A rubber hood keeps condensate in a cold steel bowl away from the motor below. Your part clamps the hood's flat brim to the bowl's floor and makes it tight all round.

Datum is the bowl's axis and the upper face of its floor. The brim is 3 mm thick and reaches from 170 to 212 mm diameter. The hood rises from its inner edge with a 3 mm fillet. The brim should be squeezed by about a fifth. Six M4 screws on a 97 mm radius, evenly spaced, pass through brim and floor into a plate below.

Buckets swing past 18 mm above the floor, and nothing may come near them, screw heads included.

The place is wet after every cold run and is wiped with 70% ethanol. The hood comes off when the motor is serviced. We build 1,200 machines a year with one each.

Screws alone would press the rubber at six points, 97 mm apart, and leave it loose between. A flat steel ring spreads the squeeze. Standing water and ethanol call for stainless steel, 304.

The ring runs from 176 to 212 mm diameter. Outside it ends flush with the brim. Inside it stays 3 mm away from the hood's wall, clear of the fillet. That makes it 18 mm wide, with the six 4.5 mm holes on its middle line, so the pressure is even on both sides of the screws.

It is 4 mm thick. With the brim squeezed from 3 to 2.4 mm, its top lies 6.4 mm above the floor and the screw heads stay under 10 mm, well below the buckets at 18 mm.

At 2 mm the ring would be too limp to make the brim tight all round. Rubber of about 3 MPa modulus, squeezed by a fifth, pushes back with 0.6 MPa, or 10.8 N per mm of ring. Over the 97 mm between screws that would bow a 2 mm ring by 10.8 x 97^4 / (384 x 193,000 x 12) = 1.1 mm, more than the whole squeeze of 0.6 mm. Midway only about 0.15 mm of squeeze would be left, a twentieth instead of a fifth. At 4 mm the ring bows by 0.13 mm and keeps about 0.47 mm of squeeze midway. These figures hold only over a floor that stays flat, and a thick ring alone won't give that. The bowl's floor is 1 mm sheet on six spacers, 20 mm above the plate, with only foam between them. A strip of it as wide as the ring has a sixty-fourth of the ring's stiffness, so it sags away from the brim between the screws. The spacers' designer is asked for a closed nylon ring in their place: 20 mm high, from 176 to 212 mm diameter, with the same six holes. The foam's designer is asked to start the foam under the floor outside it, at 213 mm diameter. Without the nylon ring the brim isn't tight midway. Measure the squeeze midway on the first machine.

It is laser cut from sheet and tumbled, so no sharp edge cuts the rubber or a wiping hand.

The model, in CadQuery:

```python
"""Cover ring. z = 0 is its underside, 2.4 mm above the bowl's floor once clamped."""

import cadquery as cq

COVER_RING_T = 4  # at 2 mm it would leave the brim nearly loose between the screws
COVER_SCREW_R = 97
COVER_RING_W = 18

result = (
    cq.Workplane("XY")
    .circle(COVER_SCREW_R + COVER_RING_W / 2)
    .circle(COVER_SCREW_R - COVER_RING_W / 2)
    .extrude(COVER_RING_T)
    .cut(
        cq.Workplane("XY")
        .polarArray(COVER_SCREW_R, 0, 360, 6)
        .circle(4.5 / 2)
        .extrude(COVER_RING_T)
    )
)
```
